A lead screw in a prosthetic finger drive needs a stop that keeps it from sliding down out of its bush. The screw has a 6 mm journal that ends in a shoulder, the datum; above it come a relief 3 mm in diameter and 1.3 mm long, then an M4 × 0.7 thread. The bush's bronze flange, 8.3 mm across with a 6 mm bore, lies 0.1 mm below the shoulder. When the motor opens the finger against its stop, the screw is pressed down while it turns, with up to 380 N at the motor's peak. Around the stop is a greased chamber of 8.6 mm diameter that ends 4.6 mm above the shoulder. It is fitted at the bench before the chamber closes over it, and must come off for repair. Yearly need: 400.

The thread is already there, so the stop is a threaded collar tightened against the journal's shoulder. That fixes the 0.1 mm of end play without shims.

Its 8 mm diameter leaves 0.3 mm to the chamber wall and covers the flange from 6 to 8 mm. The pressure is 380 N ÷ 22 mm² = 17 MPa, moderate for greased steel on bronze. A height of 4 mm fits under the chamber's roof. The first 1.3 mm stands over the relief, which leaves 2.7 mm, or nearly four threads, to carry the load.

Two flats, 7 mm apart, take a spanner. They cover only the upper 2 mm, so the face that runs on the flange stays a full circle.

The collar is turned from tempered 420 bar, and faced, tapped and parted off in one chucking so that face and thread run true; the flats follow on the mill. Thread locker secures it, and a spanner still takes it off.

The part in CadQuery (millimetres):

```python
"""Screw collar."""

import cadquery as cq

SIDES = (-1, 1)
SCREW_D = 4
COLLAR_D = 8
COLLAR_L = 4
COLLAR_FLATS = 7

collar = cq.Workplane("XY").circle(COLLAR_D / 2).circle(SCREW_D / 2).extrude(COLLAR_L)

flats = (
    cq.Workplane("XY")
    .workplane(offset=COLLAR_L / 2)
    .pushPoints([(s * (COLLAR_FLATS + COLLAR_D) / 2, 0) for s in SIDES])
    .rect(COLLAR_D, 2 * COLLAR_D)
    .extrude(COLLAR_L / 2)
)

result = collar.cut(flats)
```
